A rifle or rod lies level along the side of an outdoor wheelchair in two soft rubber forks that open upward, and each fork needs something stiff inside it. Measured from the fork's foot, a 14 mm steel boss stands in the middle and ends 27 mm up, and this part stands on top of it. Rubber prongs 20 mm thick follow it on both sides, their centres 54 mm apart at the bottom and 70 mm at the tips, 158 mm up. Jolts can put the whole 150 N of a 5 kg load on one tip, pushing outward. The part is moulded in, and 1,600 are used a year.

The tip load sets the thickness. It acts 126 mm above the bottom of the U, so the steel at the boss sees 150 × 0.126 = 19 N m. A 10 mm round rod in S235 carries that at about 190 MPa; an 8 mm rod would reach 376 MPa and stay bent.

One rod bent twice makes both prongs, with no joint but the weld to the boss. The bends have a 26 mm centre-line radius, so the bottom is almost one continuous curve. The prongs lean outward from 54 to 70 mm apart, which opens the mouth for the gun. The rod's middle lies 32 mm up, so its underside rests on the boss at 27 mm.

Inside a 20 mm prong it leaves 5 mm of rubber all round. It is zinc plated after welding, before the rubber goes on.

CAD program (CadQuery, mm):

```python
"""Fork core."""

import math
import cadquery as cq

PRONG = [(-35, 158), (-27, 32), (27, 32), (35, 158)]
PRONG_R = 26
CORE_D = 10

(x0, z0), (x1, z1), (x2, z2), (x3, z3) = PRONG
turn = math.atan2(z0 - z1, x1 - x0)
t = PRONG_R * math.tan(turn / 2)  # corner to the ends of its arc
dx, dz = t * math.cos(turn), t * math.sin(turn)

line = (
    cq.Workplane("XZ")
    .moveTo(x0, z0)
    .lineTo(x1 - dx, z1 + dz)
    .tangentArcPoint((x1 + t, z1), relative=False)
    .lineTo(x2 - t, z2)
    .tangentArcPoint((x2 + dx, z2 + dz), relative=False)
    .lineTo(x3, z3)
    .wire()
)

result = (
    cq.Workplane(cq.Plane(origin=(x0, 0, z0), xDir=(0, 1, 0), normal=(x1 - x0, 0, z1 - z0)))
    .circle(CORE_D / 2)
    .sweep(line)
)
```
